Between a delivery robot's base and its food cabinet lies a plate that carries everything above, about 800 N with food. Coordinates are from its centre, in mm.

It rests on the shoulders of four 25 mm posts at (±197, ±118), whose M20 threads pass through it and take nuts. On top, along the centre line, lies a bar 50 wide, held by M5 screws from below at (±15, ±90) and (±15, ±170). Two columns stand beyond its ends, on M5 screws at (±51, ±227). Four M4 pillars stand at (±180, ±170).

Four sensor brackets need M4 threads at 12 either side of x = ±130, y = ±136. Each sensor looks outward and 16 degrees down, from 12 above the plate at y = ±155, and needs a free view 25 wide. Light boards with leads need the space beyond x = ±215 for y within ±100.

A plastic rim surrounds it, 499 x 489 inside with 130 corners. 1,000 a year.

The load comes down along the middle and leaves at the posts, 394 mm apart. If the bar spreads it over the plate's length, the moment is 800 x 0.394 / 4 = 79 N m. A 4 mm plate, about 464 mm long after its screw holes, has a modulus of 1,237 mm³, so it sees some 64 MPa. Mild steel takes that easily.

I laser cut it to 496 x 486 with 128 corners, which leaves a small gap to the rim, and powder coat it black with the threads masked.

A sensor's line of sight crosses the top of the plate near y = 197. Slots 30 wide, open to the edge from y = 178, let it through. Both sides are cut back to x = 212 over 204 mm for the light boards. The posts' threads get 21 mm holes, so four posts find their places together. The sensor brackets screw into threads in the plate, so they can be changed from above.

The part in build123d (millimetres):

```python
"""Deck plate."""

from build123d import *

SIDES = (1, -1)  # left, right
CORNERS = ((1, -1), (-1, -1), (1, 1), (-1, 1))  # front left, front right, rear left, rear right
CLEAR = {3: 3.4, 4: 4.5, 5: 5.5, 6: 6.6, 8: 9, 10: 11}  # ISO 273 clearance holes
BASE_W, BASE_L, BASE_R = 520, 510, 140
CASTOR = (130, 182)
POST = (197, 118)
POST_THREAD = 20
DECK_T = 4
DECK_INSET = 12
DECK_NOTCH = (212, 204)  # under each light board: inner edge, length
KEEL_SCREW_X = 15
KEEL_SCREW_YS = (90, 170)
DECK_STANDOFF = (180, 170)
DROP_BRACKET_SCREW = (12, 136)
DROP_NOTCH = (30, 178)
COLUMN_Y = 227
COLUMN_PORT_X = 51


def four(x, y, y0=0):
    return [(sx * x, y0 + sy * y) for sx, sy in CORNERS]


def pair(x, y):
    return [(s * x, y) for s in SIDES]


def rounded(width, length, radius, z=0):
    with BuildSketch(Plane.XY.offset(z)) as outline:
        RectangleRounded(width, length, radius)
    return outline.sketch


def footprint(inset, z=0):
    return rounded(BASE_W - 2 * inset, BASE_L - 2 * inset, BASE_R - inset, z)


def drop_bracket_screws():
    return [(x + s * DROP_BRACKET_SCREW[0], y) for x, y in four(CASTOR[0], DROP_BRACKET_SCREW[1]) for s in SIDES]


def keel_screws():
    return [p for y in KEEL_SCREW_YS for p in four(KEEL_SCREW_X, y)]


with BuildPart() as plate:
    with BuildSketch() as outline:
        add(footprint(DECK_INSET))
        with Locations(*pair(DECK_NOTCH[0] + BASE_R / 2, 0)):
            RectangleRounded(BASE_R, DECK_NOTCH[1], 10, mode=Mode.SUBTRACT)
        with Locations(*four(CASTOR[0], DROP_NOTCH[1] + BASE_R / 2)):  # the drop sensors look through these
            RectangleRounded(DROP_NOTCH[0], BASE_R, 2, mode=Mode.SUBTRACT)
        fillet([v for v in outline.vertices() if abs(v.Y) > DROP_NOTCH[1] + 10], 2)
        for d, points in ((POST_THREAD + 1, four(*POST)), (CLEAR[5], keel_screws() + four(COLUMN_PORT_X, COLUMN_Y)), (CLEAR[4], four(*DECK_STANDOFF)), (4, drop_bracket_screws())):
            with Locations(*points):
                Circle(d / 2, mode=Mode.SUBTRACT)
    extrude(amount=DECK_T)

result = plate.part
```
